At the end of a drone's arm, a motor must be carried on top of the arm tube's clamps, above a shell that houses its controller. Datum: rotor axis, x outwards along the arm.

- Motor: four M4 threads on a 50 mm circle, screwed from below. Foot 72 mm across and 6 mm high, body 104 mm; it draws cooling air from below.
- Two clamps at x ±40, top faces level. M4 bolts come up through them at y ±20.5, under the motor, where no spanner reaches.
- Shell rim: x -95 to 67, y ±54 at the motor, narrowing to ±32 at the inner end. Thread-forming screws of 3.5 mm at (-70.5, ±24) and (58, 0). It should be covered.
- Three 5 mm motor leads rise side by side at y 22.
- Thrust 200 N, torque 10 N m.
- Rain; 160 a year.

The motor's screws and the clamps' bolts lie close together, so a flat plate can carry the thrust. About 100 N goes to each clamp over 22 mm, or 2.2 N m. Across some 85 mm of 3 mm plate that is under 20 MPa in 6061-T6.

The outline follows the shell's rim, 162 x 108 mm, so the same piece is also the shell's lid.

Nuts under the motor cannot be held. The four clamp holes are 5.4 mm, for clinch nuts pressed in beforehand; they lie 45 mm from the axis, outside the motor's foot. The motor and shell screws have 4.5 mm holes.

A slot of 20 x 7 mm passes the three leads. Eight 9 mm holes on a 42 mm radius let the motor draw air from the shell, again just outside its foot. Laser cutting makes all of this in one step. The plate is tumbled and powder-coated, with the clinch holes masked: a coat of 0.08 mm would leave them 5.24 mm wide, too tight for the nuts.

The model, in build123d:

```python
"""Motor plate."""

import math
from functools import cache
from build123d import *

SIDES = (-1, 1)
UP = (0, 0, 1)
HIGH = (Align.CENTER, Align.CENTER, Align.MAX)


def polar(radius, angle):
    return radius * math.cos(math.radians(angle)), radius * math.sin(math.radians(angle))


def bolt_circle(diameter, count=4, start=45):
    return [polar(diameter / 2, start + 360 * k / count) for k in range(count)]


PLATE = 3
CLEAR = {3: 3.4, 4: 4.5, 5: 5.5, 6: 6.6, 8: 9}
CLINCH_HOLE = 5.4
CLAMP_BOLT = 20.5
POD_CLAMPS = (-40, 40)  # one on each side of the motor
POD_R = 54
POD_NECK = 32
POD_TAIL = -95
POD_TIP = 67
POD_SCREWS = [(-70.5, -24), (-70.5, 24), (58, 0)]
STATOR_PCD = 50
PHASE_Y = 22


def on(point, out=UP, x=None):
    """A place on a face at point, with its z along out."""
    return Location(Plane(origin=point, x_dir=x, z_dir=out))


def spots(points, z, out=UP):
    return [on((x, y, z), out) for x, y in points]


def drill(diameter, depth, places):
    with Locations(*places):
        Cylinder(diameter / 2, depth, align=HIGH, mode=Mode.SUBTRACT)


def rounded_outline(corners, radius):
    with BuildLine() as line:
        FilletPolyline(*corners, radius=radius, close=True)
    make_face(line.edges())


POD_BOLTS = [(x, s * CLAMP_BOLT) for x in POD_CLAMPS for s in SIDES]


def pod_outline(z, inset):
    """A drop: round under the motor, with a neck along the arm and a narrow tip at the outer end."""
    with BuildSketch(Plane.XY.offset(z)) as sketch:
        tail, neck, cheek, tip = POD_TAIL + inset, POD_NECK - inset, POD_R - inset, POD_TIP - inset
        half = [(tip, 20 - inset / 2), (29, cheek), (-30, cheek), (-66, neck), (tail, neck)]
        rounded_outline([(x, -y) for x, y in reversed(half)] + half, [r - inset / 2 for r in (8, 40, 50, 50, 14, 14, 50, 50, 40, 8)])
    return sketch.sketch


@cache
def make_motor_plate():
    with BuildPart() as part:
        extrude(pod_outline(0, 0), amount=PLATE)
        drill(CLEAR[4], PLATE, spots(bolt_circle(STATOR_PCD) + POD_SCREWS, PLATE))
        drill(CLINCH_HOLE, PLATE, spots(POD_BOLTS, PLATE))
        drill(24, PLATE, [Pos(0, 0, PLATE)])
        with BuildSketch():
            with Locations((0, PHASE_Y)):
                SlotOverall(20, 7)
        extrude(amount=PLATE, mode=Mode.SUBTRACT)
        drill(9, PLATE, spots([polar(42, s * a) for s in SIDES for a in (50, 70, 90, 110)], PLATE))  # the motor draws its air here
    return part.part


result = make_motor_plate()
```
